Two upright plates on the base of a 5 t welding positioner carry the outer ends of the pins on which its lifting boom swings; we need 80 a year. Measured forward from the base's rear edge and up from the floor, the pin's axis is at 135 and 1,150 mm. Its seat comes as a collar with a 104 mm spigot and pulls with up to 60 kN, upward and 35° to the rear.

The plate stands on a rail whose top is at 170 mm. Two cross walls end against its inner face and must be held along their full height: a rear one, 8 mm thick, from 0 to 8 mm and up to 1,200, and a front one, 12 mm thick and 420 long, that starts on the rail at 865 and leans 18° to the rear. People brush past the edges.

The plate has to lead 60 kN from a high pin into the rail and to back two walls. Laser-cut S355 does this in one flat piece, welded to the rail, the collar and both walls.

The rearward part of the pull, 34 kN, acts 0.98 m above the rail, which makes 34 kN m. On a foot 890 mm long and 20 mm thick that bends at only 13 MPa, so the plate is stiff rather than highly stressed.

The front edge is one arc of 1,450 mm radius that bulges forward. A straight edge from the top corner to the toe would pass at 662 mm where the front wall's top stands at 735, and leave that wall unsupported. The top reaches 1,255 mm, above the rear wall, and has 45 mm corners.

The collar's hole is 104.3 mm, for 0.3 mm of play before welding. Both edges of the outline are broken by 0.4 mm for hands.

The part in CadQuery (millimetres):

```python
"""Side plate, drawn flat: x runs forward from the base's rear edge, y up from the floor, z through the thickness."""

import cadquery as cq

PIVOT = (135, 1150)  # lift axis, x and y
FOOT_T = 20
RAIL = 150
RAIL_TOP = FOOT_T + RAIL
SIDE_T = 20
SIDE_TOP = 1255
SIDE_TOP_X = 270
SIDE_FOOT_X = 890
SIDE_ARC = 1450
SIDE_CORNER = 45
FIT_UP = 0.3  # play of a boss in the plate that it is welded into
EDGE_BREAK = 0.4  # on the cut edges that a hand meets
COLLAR_SPIGOT = 104


def break_rim(plate):
    """Breaks both edges of a plate's outline."""
    return plate.faces("|Z").edges().chamfer(EDGE_BREAK)


plate = (
    cq.Workplane("XY")
    .moveTo(0, SIDE_TOP)
    .lineTo(SIDE_TOP_X, SIDE_TOP)
    .radiusArc((SIDE_FOOT_X, RAIL_TOP), SIDE_ARC)
    .lineTo(0, RAIL_TOP)
    .close()
    .extrude(SIDE_T)
    .edges("|Z")
    .edges(">Y")
    .fillet(SIDE_CORNER)
)

result = (
    break_rim(plate)
    .faces(">Z")
    .workplane(origin=(0, 0, 0))
    .pushPoints([PIVOT])
    .hole(COLLAR_SPIGOT + FIT_UP)
)
```
